- Props a contact disc on the floor of a slotted copper cup, so that the closing force bypasses the cup's flexible wall.
- The cup's floor has a recess 24 mm across and 1 mm deep. Datum: its bottom, z = 0.
- The disc's back lies at z = 11. Inside 24 mm across it is solid; beyond that it is slotted.
- The cup's bore round the support is 38 mm.
- Force: up to 3,300 N, in compression.
- The cup's wall must keep nearly all the current, as it forms a coil. Its resistance is about 1.3 µΩ.
- Both ends are brazed in vacuum near 830 °C, which leaves the copper soft.
- Quantity: 40,000 a year.

Strength and poor conduction are wanted together, which points to 304L rather than copper. It is also non-magnetic, so it leaves the coil's field alone.

The part is a spool turned from bar. Its 14 mm post has 154 mm², so 3,300 N gives 21 MPa. The slim post also raises the resistance to about 40 µΩ, and only some 3% of the current takes this way. A plain 24 mm rod would have about 18 µΩ and take twice as much.

A 14 mm end alone would press on soft copper with 21 MPa. Flanges 2 mm thick spread the force to about 18 mm across, which brings it down to 13 MPa. They are 23.9 mm across, so one centres in the recess and the other bears on the solid middle of the disc. Both ends are alike, so the spool cannot be put in the wrong way round.

CAD program (OpenSCAD, mm):

```openscad
// Contact support.

$fn = 96;

BORED = 0.1;
EDGE = 0.3;
CUP_DEPTH = 12;
SUPPORT_D = 24;
SUPPORT_POST = 14;
SUPPORT_FLANGE = 2;
REGISTER = 1;
DISC_SPIGOT = 2;
SUPPORT_H = CUP_DEPTH + REGISTER - DISC_SPIGOT;

// Radius of the spigot that is brazed into a hole.
function shaft_r(hole, play = BORED) = (hole - play) / 2;

module section() {
    r = shaft_r(SUPPORT_D);
    difference() {
        polygon([
            [0, 0],
            [r - EDGE, 0],
            [r, EDGE],
            [r, SUPPORT_H - EDGE],
            [r - EDGE, SUPPORT_H],
            [0, SUPPORT_H]
        ]);
        translate([SUPPORT_POST / 2, SUPPORT_FLANGE])
            square([SUPPORT_D, SUPPORT_H - 2 * SUPPORT_FLANGE]);
    }
}

module support() {
    rotate_extrude() section();
}

support();
```
